The suit's chest harness pulls on a cloth yoke, and the yoke has to be held on the back frame without tearing at its screws. Design the piece that holds it down, one on each side: 400 a year.

The frame's leg is 14 wide under the cloth, with two M4 threads 40 apart on its middle line. The yoke is 1.5 thick and 58 high there. Each side pulls with 60 N, across the leg.

A panel 3 thick lies beside it on the same cloth, its edge 8.5 from the leg's middle. A cushion 12 thick covers the panel only, with the wearer's back against it, so nothing beside it may stand out as far. Expect sweat.

Two screws alone would put 30 N each on a hole in the cloth. A bar over the yoke's full height clamps it to the leg instead, and shares out the pull.

The bar is 58 × 14 mm, as high as the cloth and as wide as the leg behind it. That leaves 1.5 mm to the panel's edge. At 3.04 mm thick it lies level with the panel, so the cushion beside it keeps the bar and its screw heads off the wearer's back. Two 4.5 mm holes, 40 apart, take the screws.

It is laser-cut from 6061-T6 sheet. The corners are rounded to 3 mm, and the pieces are tumbled, because a sharp edge would cut the cloth just where it is pulled. Anodising keeps sweat off the metal.

The model, in CadQuery:

```python
"""Yoke bar."""

import cadquery as cq

CLEAR = {2.5: 2.9, 3: 3.4, 4: 4.5, 5: 5.5}
FRAME_RAIL = 14
YOKE_HEIGHT = 58
YOKE_BAR, YOKE_BAR_PITCH = 3.04, 40  # two bars clamp the yoke to the main frame where its wings leave, and take their 60 N each

result = (
    cq.Workplane("XY")
    .rect(FRAME_RAIL, YOKE_HEIGHT)
    .extrude(YOKE_BAR)
    .edges("|Z")
    .fillet(3)
    .faces(">Z")
    .workplane(origin=(0, 0, YOKE_BAR))
    .pushPoints([(0, -YOKE_BAR_PITCH / 2), (0, YOKE_BAR_PITCH / 2)])
    .hole(CLEAR[4])
)
```
